- Job: holds the rear plate of a hand rehabilitation glove on the wrist. The patient fastens it with the other hand.
- Datum: middle of the plate, measured along its arch (150 mm radius).
- Lower stud, under the plate: at −19 mm. Upper stud, on top: at −28.5 mm. Both have a 5.2 mm stem, 2.0 mm clear under an 8.6 mm head.
- From the lower stud the band passes round the thumb side and the palm side of the wrist, turns over the plate's other end at +43 mm, and returns on top to the upper stud.
- On top it runs through guides 10.9 mm wide and 2.0 mm high.
- Wrists: 155 to 175 mm round; the studs' nearest settings fit about 154 mm.
- Pull when fastening: 10 N.
- Sweat and daily wiping.
- 100 a year.

The band must stretch over a stud head, lie soft on skin and adjust without a buckle pin. Silicone sheet does all three, and laser cutting needs no mould.

It is 10 mm wide and 1.5 mm thick, which leaves play in the guides. The upper end is a chain of six rings, 9.9 mm outside and 6.6 mm inside, with two more holes behind them. Any of these buttons over the 8.6 mm head, at 9.6 mm steps. The loose hole suits one-handed closing.

The lower end is set once for each patient, so its holes fit more closely, at 5.4 mm on the 5.2 mm stem. Three spare ones let the band out by 28.8 mm, where the largest wrist needs 21 mm.

A ring is the weakest section: 3.3 × 1.5 mm carries 10 N at 2.0 MPa. Necks 5.5 mm wide join the rings, so the chain bends easily over the plate.

The part in build123d (millimetres):

```python
"""Wrist band, drawn as worn; it is cut flat.

x = 0 is the middle of the plate, x runs toward the little finger and z out of the back of the hand.
The band's middle line lies at y = -10.5, and the underside of the plate's crown at z = 0.4.
"""

import math
from collections import namedtuple
from build123d import *

PLAY = 0.3  # between printed pieces
LOW = (Align.CENTER, Align.CENTER, Align.MIN)
BOX_TOP = 15
ARCH_R, ARCH_CROWN = 150, 0.4
PLATE_T = 2.4
WRIST_BAND_Y, KNUCKLE_BAND_Y = -10.5, 61.5
BAND_W, BAND_T, BAND_LIFT = 10, 1.5, 0.25
BAND_FOLD_R = 4.3  # round the buckle
BAND_TOP = PLATE_T + 2 * BAND_LIFT + BAND_T
RING_D, RING_HOLE, RING_PITCH, RING_NECK, RINGS = 9.9, 6.6, 9.6, 5.5, 6
STUD_HOLE, BAND_END = 5.4, 6  # for the lower stud, and how far the last one lies from the band's end
BUCKLE_L = 11
BAR_RIGHT = 36.5
STRIP_T = 1
BUTTON_Y = 74.5
INDEX_BUTTON = -32.5
TAB_DROP, TAB_PLAY = 0.4, 0.2  # for the knuckle band only
Band = namedtuple("Band", "y stud under_stud keeper keeper_l buckle rings drop turn spare swing")
WRIST = Band(WRIST_BAND_Y, -28.5, -19, 28, 6, 37.5, RINGS + 2, BAND_LIFT, 4.5, 3, 0)
KNUCKLE = Band(KNUCKLE_BAND_Y, -30, INDEX_BUTTON, 24, 7, 39, RINGS, TAB_DROP + STRIP_T + TAB_PLAY, 10, 2, 30)  # fits up to 225 round the palm
WEB_X, WEB_Y = -20, 80  # where the knuckle band, the glove's other band, passes the thumb's web
HAND_ROWS = [(-110, -58, 22, -3, -52), (-75, -46, 23, -3, -49), (-40, -35, 25.5, -3, -45), (WRIST_BAND_Y, -28, 26.5, -3.4, -42),
             (13, -24, 29.5, -3.3, -40), (37, -28, 34, -3.3, -36), (KNUCKLE_BAND_Y, -36, 37.5, -3.6, -31), (80, -43, 38.5, -4.8, -27),
             (94, -45, 37.5, -5.5, -25), (105, -45, 30, -7, -21), (114, -40, 20, -10, -17)]


def place(frame, *point):
    return (frame * Pos(*point)).position


def on_arch(along, y, lift=0):
    """A frame on the plates' underside, so far along the arch from its crown."""
    return Pos(0, y, ARCH_CROWN - ARCH_R) * Rot(0, math.degrees(along / ARCH_R), 0) * Pos(0, 0, ARCH_R + lift)


def arch_point(along, lift):
    point = on_arch(along, 0, lift).position
    return Vector(point.X, point.Z)


def polar(radius, angle):
    return Vector(radius, 0).rotate(Axis.Z, angle)


def arch_slab(low, high):
    """All that lies between two heights over the arch."""
    with BuildPart() as slab:
        with BuildSketch(Plane.XZ):
            with Locations((0, ARCH_CROWN - ARCH_R)):
                Circle(ARCH_R + high)
                Circle(ARCH_R + low, mode=Mode.SUBTRACT)
        extrude(amount=ARCH_R, both=True)
    return slab.part


def belt(start, rounds, end):
    """Straights and arcs from start, anticlockwise round each (centre, radius), to end; clockwise where the radius is negative."""
    stops, runs = [(start, 0), *rounds, (end, 0)], []
    for (a, radius_a), (b, radius_b) in zip(stops, stops[1:]):
        out = (b - a).normalized().rotate(Axis.Z, -math.degrees(math.acos((radius_a - radius_b) / (b - a).length)))
        runs.append(Edge.make_line(a + out * radius_a, b + out * radius_b))
    edges = runs[:1]
    for before, run in zip(runs, runs[1:]):
        edges += [Edge.make_tangent_arc(before @ 1, before % 1, run @ 0), run]
    return edges


def wrapped(edges, width, thickness, y=0):
    """A flat strap laid along a line in x and z."""
    path = Plane.XZ.offset(-y) * Wire(edges)
    with BuildPart() as part:
        with BuildSketch(Plane(path @ 0, (0, 1, 0), path % 0)):
            Rectangle(width, thickness)
        sweep(path=path)
    return part.part


def under_holes(band):
    """Along the arch and in y, from the one that is on the lower stud."""
    step, y = polar(RING_PITCH, -band.swing), BUTTON_Y if band is KNUCKLE else band.y
    return [(band.under_stud + k * step.X * ARCH_R / (ARCH_R - band.drop - BAND_T / 2), y + k * step.Y) for k in range(band.spare + 1)]


def band_line(band):
    """From the spare end under the plate past the lower stud, round the hand and over the buckle to the rings."""
    _, left, right, back, palm = next(r for r in HAND_ROWS if r[0] == band.y)
    under, over = -band.drop - BAND_T / 2, PLATE_T + BAND_LIFT + BAND_T / 2
    side = round(0.93 * (back - palm) / 2)
    corners = [(Vector(x, palm + side), side) for x in ([right - side] if band is KNUCKLE else [left + side, right - side])]

    def beside(along, lift, x, z):
        point = place(on_arch(along, 0, lift), x, 0, z)
        return Vector(point.X, point.Z)

    return belt(beside(under_holes(band)[-1][0], under, BAND_END, 0),
                [(Vector(0, ARCH_CROWN - ARCH_R), ARCH_R + under), (beside(band.under_stud, under, -BAND_W / 2, -band.turn), band.turn), *corners,
                 (beside(band.buckle + BUCKLE_L / 2 - 2, over, 2, -BAND_FOLD_R), BAND_FOLD_R), (Vector(0, ARCH_CROWN - ARCH_R), ARCH_R + over)],
                beside(band.stud, over, -BAND_W / 2, 0))


ROUND_WEB, OVER_PALM = 3, 4  # two edges of the knuckle band's line


def web_lanes():
    """The knuckle band's middle in x and y, from the thumb's web: over the back of the hand, and over the palm."""
    line, button = band_line(KNUCKLE), arch_point(INDEX_BUTTON, -KNUCKLE.drop - BAND_T / 2).X
    slope = math.tan(math.radians(KNUCKLE.swing))
    web = [(button - 2 * KNUCKLE.turn, WEB_Y), (button - (WEB_Y - BUTTON_Y) / slope, WEB_Y)]
    return [*web, (0, BUTTON_Y + button * slope)], [*web, (WEB_X, WEB_Y), ((line[OVER_PALM] @ 1).X - BAND_T, KNUCKLE.y), (BAR_RIGHT, KNUCKLE.y)]


def plain_band(band, more=0):
    """A band as worn, without its holes."""
    line, width, thickness = band_line(band), BAND_W + more, BAND_T + more
    if band is WRIST:
        return wrapped(line, width, thickness, band.y)
    with BuildPart() as part:
        for lane, side in zip(web_lanes(), (1, -1)):
            with BuildSketch(Plane.XY.offset(line[ROUND_WEB].arc_center.Y)):
                Polygon(*[(x, y - width / 2) for x, y in lane], *[(x, y + width / 2) for x, y in lane[::-1]], align=None)
            extrude(amount=side * 2 * band.turn)
        add(wrapped(line[:OVER_PALM + 1], 6 * BAND_W, thickness, band.y), mode=Mode.INTERSECT)
        add(wrapped(line[OVER_PALM + 1:], width, thickness, band.y))
    return part.part


band = WRIST

pitch = RING_PITCH * ARCH_R / (ARCH_R + PLATE_T + BAND_LIFT + BAND_T / 2)
holes = [on_arch(band.stud + k * pitch, band.y, PLATE_T - BAND_T) for k in range(band.rings)]
rings = holes[:RINGS]
with BuildPart() as scallops:
    with Locations((place(rings[-1], 0, 0, 2 * BAND_T).X, band.y)):
        Box((RINGS + 1) * RING_PITCH, 2 * BAND_W, 2 * BOX_TOP, align=(Align.MAX, Align.CENTER, Align.CENTER))
    add(arch_slab(PLATE_T - PLAY, BAND_TOP + PLAY), mode=Mode.INTERSECT)
    with Locations(*rings):
        Cylinder(RING_D / 2, 4 * BAND_T, align=LOW, mode=Mode.SUBTRACT)
    with Locations(*rings[:-1]):
        Box(RING_PITCH, RING_NECK, 4 * BAND_T, align=(Align.MIN, Align.CENTER, Align.MIN), mode=Mode.SUBTRACT)
with BuildPart() as part:
    add(plain_band(band))
    add(scallops.part, mode=Mode.SUBTRACT)
    with Locations(*holes):
        Cylinder(RING_HOLE / 2, 4 * BAND_T, align=LOW, mode=Mode.SUBTRACT)
    with Locations(*[on_arch(along, y, -band.drop - BAND_T / 2) for along, y in under_holes(band)]):
        Cylinder(STUD_HOLE / 2, 2 * BAND_T, mode=Mode.SUBTRACT)

result = part.part
```
